Standing on a chassis plate and reaching up through a robot's cover, this socket holds a short mast with a satellite receiver, which the depot lifts out whole and turns to face its cable. All heights count from the plate: four M5 threads in a 36 mm square at zero, the cover's top at 78 mm with a rubber ring of 35 mm bore, and the mast's end, turned to 23.94 mm, resting at 66 mm. A 100 N push can act in any direction at 270 mm, rain runs down the mast, and 200 are needed a year.

The push gives at most 27 N m at the plate, and the mast must stand without rattling. Everything but the holes is round, so the foot is turned from 6061 bar and anodised.

A flange 64 mm across and 5 mm thick takes the four screws. The boss is 35 mm, to fill the cover's rubber ring, and ends at 108 mm, 30 mm above the cover. That gives the mast 42 mm of socket, bored to 24 mm for 0.06 mm of play.

Below the seat the boss is bored out to 30 mm and keeps 2.5 mm of wall. With a section modulus of 1,940 mm³ that wall sees 14 MPa. A 4 mm floor remains under the mast and stops rain that creeps down the socket.

Two M5 set screws at 87 and 100 mm, above the cover, press the tube to the far wall. Loosened, they let the mast turn or lift out.

The part in OpenSCAD (millimetres):

```openscad
// Mast foot. Stands up through the cover. Mast, head and receiver lift out of it as one, and turn in it to bring the receiver's socket ahead.

$fn = 96;
eps = 0.01;

CLEAR_5 = 5.5;  // clearance hole
FOOT_D = 64;
FOOT_FLANGE = 5;
FOOT_BOSS = 35;
FOOT_H = 108;
FOOT_SCREWS = 36;
FOOT_SET_D = 5;
FOOT_SET_Z = [87, 100];
FOOT_SEAT = 66;
FOOT_HOLLOW = [30, 62];  // diameter, height
MAST_SEAT_R = 12;
FOOT_OUTSIDE = [
    [FOOT_D / 2, FOOT_FLANGE],
    [FOOT_BOSS / 2, FOOT_FLANGE],
    [FOOT_BOSS / 2, FOOT_H - 1],
    [FOOT_BOSS / 2 - 1, FOOT_H]
];
FOOT_INSIDE = [
    [MAST_SEAT_R + 0.5, FOOT_H],
    [MAST_SEAT_R, FOOT_H - 0.5],
    [MAST_SEAT_R, FOOT_SEAT]
];

// Places its children at the corners of a rectangle.
module grid(dx, dy) {
    for (x = [-dx / 2, dx / 2], y = [-dy / 2, dy / 2])
        translate([x, y, 0]) children();
}

module foot() {
    difference() {
        rotate_extrude()
            polygon(concat([[0, 0], [FOOT_D / 2, 0]], FOOT_OUTSIDE, FOOT_INSIDE, [[0, FOOT_SEAT]]));

        // hollow, open below
        translate([0, 0, -eps])
            cylinder(d = FOOT_HOLLOW[0], h = FOOT_HOLLOW[1] + eps);

        // screws through the flange
        grid(FOOT_SCREWS, FOOT_SCREWS)
            translate([0, 0, -eps])
                cylinder(d = CLEAR_5, h = FOOT_FLANGE + 2 * eps);

        // set screws, through the +y wall into the mast's seat
        for (z = FOOT_SET_Z)
            translate([0, FOOT_BOSS, z])
                rotate([90, 0, 0])
                    cylinder(d = FOOT_SET_D, h = FOOT_BOSS);
    }
}

foot();
```
